A small sweeping vehicle has a ladder frame. This piece joins its two long rails and carries the battery and water tank between them.

- The rails are steel tubes, 40 mm wide and 60 mm high, with inner faces 532 mm apart.
- Trays and brackets are welded to its top, front and underside; top and underside must lie flush with the rails.
- Worst load: 60 kg at mid-span, with shocks of 3 g.
- It lives under the body, in spray and road dirt.
- 500 a year, welded by hand.

The load is 60 × 9.81 × 3 = 1.77 kN. Taken as a simple beam, 532 mm long, the piece sees 235 N m at mid-span.

I use the rails' own size of tube, 60 × 40 mm with a 3 mm wall, standing upright. Top and underside then come flush without packing. Its section modulus, with the rounded corners, is about 8.5 cm³, so the stress is 28 MPa, far below the 235 MPa yield of S235. The wall also takes brackets welded on anywhere.

It is sawn square to 532 mm, the full distance between the rails, and needs no other work. Plain S235 welds easily, and the coating goes on with the finished frame.

CAD program (build123d, mm):

```python
"""Cross member."""

from build123d import *

TUBE_W, TUBE_H, TUBE_WALL = 40, 60, 3
RAIL_X = 286
RIVET_NUT = (9, 9.9, 11.5)  # M6: body, countersunk head, length once set
CUT = Mode.SUBTRACT


def nut_holes(at):
    """Holes for rivet nuts in a tube's wall; each place's z points out of the tube."""
    with Locations(*at):
        CounterSinkHole(RIVET_NUT[0] / 2, RIVET_NUT[1] / 2, TUBE_WALL + 1, 90)


def rounded(width, height, radius, at=(0, 0)):
    with BuildSketch() as sketch, Locations(at):
        RectangleRounded(width, height, radius)
    return sketch.sketch


def prism(sketch, z0, z1, on=Plane.XY, mode=Mode.ADD):
    extrude(Plane(on.location if isinstance(on, Plane) else on).offset(z0) * sketch, z1 - z0, mode=mode)


def box_tube(width, height, span, on):
    prism(rounded(width, height, 2 * TUBE_WALL), *span, on)
    prism(rounded(width - 2 * TUBE_WALL, height - 2 * TUBE_WALL, TUBE_WALL), *span, on, CUT)


MEMBER_HALF = RAIL_X - TUBE_W / 2
nuts = ()

with BuildPart() as member:
    box_tube(TUBE_W, TUBE_H, (-MEMBER_HALF, MEMBER_HALF), Plane.YZ)
    if nuts:
        nut_holes(nuts)

result = member.part
```
